Nine small spacers a year, three on each of a robot's drive units, hold a cap 16 mm above a plate while a toothed pulley and its belt run between them. From the pulley's axis they stand at (-18, 0) and (15.5, ±16.2) mm. The pulley's flange has a radius of 15.2 mm, and the belt's back passes 2.7 mm from the centres of the latter two. An M2.5 screw runs through each spacer and grips it with about 500 N, in dry indoor air.

Length and bore follow from the neighbours: 16 mm, and 2.7 mm to clear the screw. The outside diameter is the real choice, because pulley and belt pass so close.

At 4.5 mm the front spacer clears the flange by 18 - 2.25 - 15.24 = 0.5 mm, and the other two clear the belt by about 0.4. A 5 mm tube would leave under 0.2 mm at the belt, too little for one that flutters.

The wall is then 0.9 mm. The ends are chamfered 0.3 mm inside and out, which leaves a bearing ring of 3.4 mm². The screw's grip presses it with 500 / 3.4 = 147 MPa, below the yield of 6061-T6. The spacers are drilled and parted from bright bar on the lathe, which makes their ends square.

The part in CadQuery (millimetres):

```python
"""Cap spacer."""

import cadquery as cq

CLEAR = {1.6: 1.8, 2: 2.2, 2.2: 2.5, 2.5: 2.7, 2.9: 3.2, 3: 3.4, 4: 4.5}
LEAD_IN = 0.3
TOP_Z, TOP_T = 80.6, 10
CAP_Z = 106.6

result = (
    cq.Workplane("XY")
    .circle(4.5 / 2)
    .circle(CLEAR[2.5] / 2)
    .extrude(CAP_Z - TOP_Z - TOP_T)
    .faces("|Z")
    .edges()
    .chamfer(LEAD_IN)
)
```
